This part joins three things at one end of a clamshell bucket half: the pivot bearing, a torque tube and the thin side plate. Datum: the pivot axis and the side plate's inner face.

- Spherical bearing: outer ring 62 mm diameter and 22 mm wide, inner ring 28 mm wide, its middle 13 mm inboard. It goes in from outside. The pivot pin ends 28 mm inboard.
- Tube: 114.3 mm diameter, 12.7 mm wall, ending 47.8 mm inboard. Its axis lies 10 mm toward the mouth and 18 mm below the pivot. A flat on its end, 51 mm above the tube's axis, sets its angle.
- Side plate: 4.76 mm thick, extending downward; welded on. A notch of 67 mm radius about the pivot leaves room for the bearing and the carrier plate.
- A carrier plate passes 3 mm outboard of the datum face.
- Loads: 47.6 kN on the bearing and 4.6 kN m of torque from the tube, 200,000 times. If this half alone jams on a stone in this corner, about 115 kN and 18.4 kN m.
- 400 a year of this hand.

Welding heat is the main risk to the bearing's finished seat, so distance sets the thickness. In 50.8 mm S355 plate the seat's shoulder lies 26.8 mm from the face where the tube is welded.

The blank is cut from plate, then milled and bored. A 3 mm recess with 0.8 mm play takes the tube, and a matching flat with 0.15 mm play clocks it. A 6 mm throat weld round the tube carries the torque at 4.6 kN m / (2π × 57² × 6) = 38 MPa, and at 150 MPa if the half jams at this corner.

The bearing sits 2 mm below the outer face. Behind its shoulder a 50 mm pocket gives the inner ring and the pin's end room to move. A 6 mm hole vents the closed tube.

A tapering tail runs to 175 mm below the pivot and spreads the torque into the side plate. It needs no bearing depth, so it is milled to 25.4 mm, which saves weight.

CAD program (CadQuery, mm):

```python
"""Cheek. z runs outward along the pivot axis from the cheek's own inner face; the side plate's inner face is at z = 50.8. y is up, and the mouth lies toward -x."""

import math

import cadquery as cq


def stepped(*steps):
    """Points (r, z) of a turned contour. Each step: diameter, from, to, and the chamfers at its two ends (negative in a bore)."""
    points = []
    for d, z0, z1, c0, c1 in steps:
        points += [(d / 2 - c0, z0), (d / 2, z0 + abs(c0)), (d / 2, z1 - abs(c1)), (d / 2 - c1, z1)]
    return list(dict.fromkeys(points))


T_1 = 25.4
T_2 = 50.8
LEAD_IN = 0.8
TUBE_D = 114.3
TUBE_AT = (-10, -18)
CHEEK_T, CHEEK_R, CHEEK_TAIL, TAIL_T = T_2, 67, [(-26, -175), (14, -175)], T_1  # thick, to keep the bearing seat away from the tube's weld
CHEEK_CROWN = (-12, 213)
TAIL_FROM = TUBE_AT[1] - CHEEK_R
RECESS_DEPTH = 3
RECESS_PLAY = 0.8
RECESS_CORNER = 7.5
TUBE_FLAT = 51
FLAT_PLAY = 0.15
VENT_D = 6
PIVOT_BEARING = (40, 62, 28, 22, 53)
SEAT_PRESS, SEAT_SHOULDER, PIVOT_SUNK, POCKET_DEPTH = 0.03, 6, 2, 7


def seat(bearing, face, sunk=0):
    """A bearing's seat under a face, with a shoulder for the outer ring and a pocket for the inner ring and the pin."""
    outside, shoulder = bearing[1], face - sunk - bearing[3]
    return stepped((outside - 2 * SEAT_SHOULDER, shoulder - POCKET_DEPTH, shoulder, 0, 0), (outside - SEAT_PRESS, shoulder, face, 0, -LEAD_IN))


CHEEK_SEAT = seat(PIVOT_BEARING, CHEEK_T, PIVOT_SUNK)


def turned(contour):
    return (
        cq.Workplane("XZ")
        .polyline([(0, contour[0][1]), *contour, (0, contour[-1][1])])
        .close()
        .revolve(360, (0, 0), (0, 1))
    )


def tube_recess():
    return (
        cq.Sketch()
        .push([TUBE_AT])
        .circle((TUBE_D + RECESS_PLAY) / 2)
        .reset()
        .push([(TUBE_AT[0], TUBE_AT[1] + TUBE_FLAT + FLAT_PLAY + TUBE_D / 2)])
        .rect(TUBE_D, TUBE_D, mode="s")
        .reset()
        .vertices(">Y")
        .fillet(RECESS_CORNER)
        .reset()
    )


def crown(part):
    """The point at a fraction of the crown's arc."""
    angle = math.radians(CHEEK_CROWN[0] + part * CHEEK_CROWN[1])
    return (TUBE_AT[0] + CHEEK_R * math.cos(angle), TUBE_AT[1] + CHEEK_R * math.sin(angle))


cheek = (
    cq.Workplane("XY")
    .moveTo(*crown(0))
    .threePointArc(crown(0.5), crown(1))
    .lineTo(*CHEEK_TAIL[0])
    .lineTo(*CHEEK_TAIL[1])
    .close()
    .extrude(CHEEK_T)
)
cheek = cheek.cut(
    cq.Workplane("XY")
    .box(2 * CHEEK_R, 2 * CHEEK_R, CHEEK_T - TAIL_T, centered=(True, False, False))
    .translate((0, TAIL_FROM - 2 * CHEEK_R, 0))
)
cheek = cheek.cut(cq.Workplane("XY").placeSketch(tube_recess()).extrude(RECESS_DEPTH))
cheek = cheek.cut(turned(CHEEK_SEAT))
cheek = cheek.faces("<Z").workplane(origin=(0, 0, 0)).hole(VENT_D)

result = cheek
```
